The axle takes a toy car's wheel and is driven through a slipping clutch. z is measured from the drive's mounting plane.

- It turns on a fixed 1.5 mm steel shaft that ends at z = 13.5, or up to 0.1 lower, and in a 5.32 mm bore from z = 12.1 to 14.6. Below the bore is a 7.55 mm pocket from z = 9.8.
- The output gear sits round it from z = 5.7 to 9.7, with a 3.18 mm bore and a sleeve of 4.6 mm. Its cup has a floor at 6.5 and an inner radius of 3.65. Six teeth, 0.8 high, stand in from the cup's wall to radius 3.28, with 0.6 mm crests and 30 degree ramps. Under this gear and the axle, another gear on the same shaft ends at z = 5.65, and is free to sink by 0.1.
- The wheel has a standard 4.8 mm cross hole, starting at z = 15.3.

The clutch should slip at about 49 N mm, greased. Fitting a wheel pushes with up to 30 N, and the gears must not feel it. 80,000 a year.

Bearing, spring and wheel seat are one acetal moulding, since acetal slides well and springs back.

The clutch's spring is a ring of six fingers, 0.8 mm thick, that hang from a flange at z = 11.2 down to 6.6. Their outside radius is 3.55, so the gear's teeth at 3.28 must push them in by 0.27 mm to pass. Their edges have the teeth's own 30 degree ramps and overlap them by only 0.03 mm, which takes up the play. So the fingers are almost unloaded, and don't creep, while they sit between the teeth. But if the clutch stops in mid-slip, the teeth can hold them bent by the full 0.27 mm. Left so, they creep, and the clutch then slips at a lower torque.

The bore is blind and ends at z = 13.5, on the steel shaft. A wheel's push goes into that shaft's 1.2 mm flat end at 30 / 1.13 = 27 MPa and never reaches the gears: on a shaft 0.1 mm short the hub's foot stops at z = 5.6, and the gear below can sink to 5.55.

The journal is 5.2 mm. Beyond it the cross is solid, 4.8 mm with 1.84 mm arms and 8.5 long, with a tapered tip. At 49 N mm its shear is about 6 MPa. Two side cores form journal and cross without draft.

The part in FreeCAD (millimetres):

```python
"""Output axle. The hub, the clutch's fingers hanging from their flange, the journal and the cross axle. The bore's end takes the thrust of a wheel being pushed on."""

import math
import FreeCAD as App
import Part
from FreeCAD import Vector

PITCH = 8
AXLE_D, AXLE_ARM = 4.8, 1.84
DRAFT = 0.6
SLOPE = math.tan(math.radians(DRAFT))
OUTPUT_GEAR = (5.7, 6.5, 9.7)
OUTPUT_SHAFT = (1.5, -2.5, 16)
GEAR_PLAY = 0.04
FINGERS, FINGER_R, FINGER_T, FINGER_GAP, FINGER_TIP, FINGER_ROOT = 6, 3.55, 0.8, 1, 6.6, 11.2
CUP_R, DETENT_R, DETENT_CREST, DETENT_RAMP, DETENT_H, DETENT_PRELOAD = 3.65, 3.28, 0.6, 30, 0.8, 0.03
CLUTCH_HUB_D = 3.1
CLUTCH_TOP = 12
JOURNAL_D = 5.2
JOURNAL_TOP = 14.8
OUTPUT_AXLE_L = 8.5
Z = Vector(0, 0, 1)


def outline(points):
    """A face through points."""
    return Part.Face(Part.makePolygon(points + points[:1]))


def turned(points):
    """A solid of revolution: (radius, z) about Z."""
    return outline([Vector(r, 0, z) for r, z in points]).revolve(Vector(), Z, 360)


def around(shape):
    """Copies of a shape, one for each finger."""
    return [shape.rotated(Vector(), Z, i * 360 / FINGERS) for i in range(FINGERS)]


def cross(diameter, arm, z, length):
    across = diameter + 1
    bar = Part.makeBox(across, arm, length, Vector(-across / 2, -arm / 2, z))
    return bar.fuse(bar.rotated(Vector(), Z, 90)).removeSplitter()


def detents(z, height, inset=0):
    """The clutch's teeth, ramped both ways; inset moves the ramps inward."""
    ramp, rise = math.radians(DETENT_RAMP), CUP_R - DETENT_R
    crest, run = DETENT_CREST / 2 - inset / math.sin(ramp), rise / math.tan(ramp)
    points = [(0, -crest), (rise, -crest - run), (2 * rise, 0), (rise, crest + run), (0, crest)]
    tooth = outline([Vector(DETENT_R + x, y, z) for x, y in points]).extrude(Vector(0, 0, height))
    return around(tooth)


foot, top, hub = OUTPUT_GEAR[0], JOURNAL_TOP, CLUTCH_HUB_D / 2
lean, inside, gap = SLOPE * (FINGER_ROOT - FINGER_TIP), FINGER_R - FINGER_T, FINGER_GAP / 2

fingers = turned([(inside, FINGER_TIP), (FINGER_R, FINGER_TIP), (FINGER_R + lean, FINGER_ROOT), (inside - lean, FINGER_ROOT)])
slot = outline([Vector(0, y, z) for y, z in [(-gap, FINGER_TIP), (gap, FINGER_TIP), (gap - lean, FINGER_ROOT), (lean - gap, FINGER_ROOT)]])
for cutter in around(slot.extrude(Vector(CUP_R, 0, 0))):
    fingers = fingers.cut(cutter)
for cutter in detents(FINGER_TIP, DETENT_H + 0.2, DETENT_PRELOAD):
    fingers = fingers.cut(cutter)

# The axle's end tapers from just outside its diameter at PITCH to 0.4 inside it at the tip
taper = PITCH + (OUTPUT_AXLE_L - PITCH) * 0.05 / (0.05 + 0.4)
envelope = turned([(0, top), (AXLE_D / 2, top), (AXLE_D / 2, top + taper), (AXLE_D / 2 - 0.4, top + OUTPUT_AXLE_L), (0, top + OUTPUT_AXLE_L)])
# Turned by 45 degrees, the envelope's seam lies between the arms
axle = cross(AXLE_D, AXLE_ARM, top, OUTPUT_AXLE_L).common(envelope.rotated(Vector(), Z, 45))
body = turned([(0, foot), (hub - 0.15, foot), (hub, foot + 0.3), (hub, FINGER_ROOT), (FINGER_R + lean, FINGER_ROOT), (FINGER_R + lean, CLUTCH_TOP), (JOURNAL_D / 2, CLUTCH_TOP), (JOURNAL_D / 2, top), (0, top)])
axle = body.multiFuse([axle, fingers]).removeSplitter()
axle = axle.cut(Part.makeCylinder((OUTPUT_SHAFT[0] + GEAR_PLAY) / 2, sum(OUTPUT_SHAFT[1:])))

result = axle
Part.show(result)
```
